One long wall of a toy car's motor box also holds a drive shaft and an aimable gun. Positions are from the middle of the deck's length (rearward positive) and up from the deck's top.

- Deck: 3 mm thick, slots 8 x 3 mm at -33 and -5.8.
- Two short walls: tabs 3 mm thick and 7.1 mm high, at -38.8 and -10.5, centred 7.55 up.
- Top plate: lies from 15.1 to 18.1 up, with a slot 7 x 3 mm at -18.6. It must be held down by friction.
- Shaft: 2 mm steel at -2, 20.65 up, 226 rpm, dry; about 4 N downwards from a drive band.
- Gun: turns on an ST2.2 screw at -18.6, 22.2 up, against the wall's inner face. The screw enters from outside and threads into the gun.

Hand assembly without glue; 20,000 a year.

All the interfaces lie in one plane and every slot is 3 mm wide. One laser-cut piece of 3 mm plywood can therefore do the work of a wall, a bearing and a gun bracket, and the cut itself sets their spacing.

The main panel is 15.1 mm high, so the top plate rests on its edge. Two slit tabs, 8.1 mm long, press into the deck, and two slots take the short walls.

At the rear, a cheek 10 mm wide rises round the shaft. Its 2.2 mm hole is the bearing, with 3.3 mm of wood above it.

The gun's lug is 7.1 mm wide and passes up through the top plate's 7 mm slot, so it also grips the plate. Its hole is 2.4 mm, which lets the screw turn freely in the wall and draw the gun against it.

CAD program (FreeCAD, mm):

```python
"""Left wall."""

import FreeCAD as App
import Part
from FreeCAD import Vector

PLY = 3
GRIP = 0.1  # a tab is this much longer than its slot, set on a trial joint for each batch of sheets
LEAD_IN = 0.4  # chamfer on a tab's tip
SLIT = 0.3
SLIT_PITCH = 3.4
SLIT_ROOT = 2  # a tab's slits run on this far into the plate, so that it springs
DECK_TAB = 8
WALL_TAB = 7
RUN_HOLE = 2.2
SCREW_HOLE = 2.4
DECK_Z = 27  # top face
MOTOR_FLATS = 15.1
MOTOR_L = 25
MOTOR_X = -12  # the can's face at the shaft end
MOTOR_Z = DECK_Z + MOTOR_FLATS / 2
MOTOR_END_PLAY = 0.3  # between the two short walls
MODULE = 0.5
MESH_PLAY = 0.1  # added to each centre distance
WHEEL_TEETH = 42
WORM_PITCH_D = 5
BOX_H = MOTOR_FLATS
BOX_FRONT = -41.7
BOX_TAB_XS = (-33, -5.8)
FRONT_WALL_X = MOTOR_X - MOTOR_L - MOTOR_END_PLAY - PLY / 2
BULKHEAD_X = MOTOR_X + PLY / 2
CHEEK_R = 5
CHEEK_DROP = 0.6  # the cheek's round is centred this far under the shaft
TOP_Z = DECK_Z + BOX_H
SHAFT_X = -2
SHAFT_Z = MOTOR_Z + (WORM_PITCH_D + MODULE * WHEEL_TEETH) / 2 + MESH_PLAY
GUN_X, GUN_Z = -18.6, 49.2
LUG_W = 7


def tab(length):
    """A tab that rises from y = 0 through one thickness of plywood."""
    half = (length + GRIP) / 2
    outline = Part.makePolygon([
        Vector(-half, 0, 0),
        Vector(half, 0, 0),
        Vector(half, PLY - LEAD_IN, 0),
        Vector(half - LEAD_IN, PLY, 0),
        Vector(-half + LEAD_IN, PLY, 0),
        Vector(-half, PLY - LEAD_IN, 0),
        Vector(-half, 0, 0),
    ])
    return Part.Face(outline).extrude(Vector(0, 0, PLY))


def tab_slits(count):
    """The slits that let a tab give as it is pressed in."""
    slits = []
    for i in range(count):
        x = (i - (count - 1) / 2) * SLIT_PITCH
        slits.append(Part.makeBox(SLIT, PLY + SLIT_ROOT, PLY, Vector(x - SLIT / 2, -SLIT_ROOT, 0)))
    return Part.makeCompound(slits)


def side_wall():
    """What both long walls of the motor box share; y = 0 is the deck's top."""
    height = SHAFT_Z - DECK_Z
    plate = Part.makeBox(SHAFT_X - BOX_FRONT, BOX_H, PLY, Vector(BOX_FRONT, 0, 0))
    corner = Vector(BOX_FRONT, BOX_H, PLY / 2)
    plate = plate.makeFillet(1, [e for e in plate.Edges if e.CenterOfMass.distanceToPoint(corner) < 0.001])

    cheek_y = height - CHEEK_DROP
    added = [
        Part.makeBox(2 * CHEEK_R, cheek_y, PLY, Vector(SHAFT_X - CHEEK_R, 0, 0)),
        Part.makeCylinder(CHEEK_R, PLY, Vector(SHAFT_X, cheek_y, 0)),
    ]
    removed = [Part.makeCylinder(RUN_HOLE / 2, PLY, Vector(SHAFT_X, height, 0))]
    for x in BOX_TAB_XS:
        place = App.Placement(Vector(x, 0, 0), App.Rotation(Vector(0, 0, 1), 180)).toMatrix()
        added.append(tab(DECK_TAB).transformed(place))
        removed.extend(tab_slits(2).transformed(place).Solids)
    for x in (FRONT_WALL_X, BULKHEAD_X):
        removed.append(Part.makeBox(PLY, WALL_TAB, PLY, Vector(x - PLY / 2, (BOX_H - WALL_TAB) / 2, 0)))
    return plate.multiFuse(added).removeSplitter().cut(removed)


gun_y = GUN_Z - DECK_Z
lug_r = (LUG_W + GRIP) / 2
wall = side_wall().multiFuse([
    Part.makeBox(2 * lug_r, GUN_Z - TOP_Z, PLY, Vector(GUN_X - lug_r, BOX_H, 0)),
    Part.makeCylinder(lug_r, PLY, Vector(GUN_X, gun_y, 0)),
])
wall = wall.cut(Part.makeCylinder(SCREW_HOLE / 2, PLY, Vector(GUN_X, gun_y, 0)))

result = wall.removeSplitter()
Part.show(result)
```
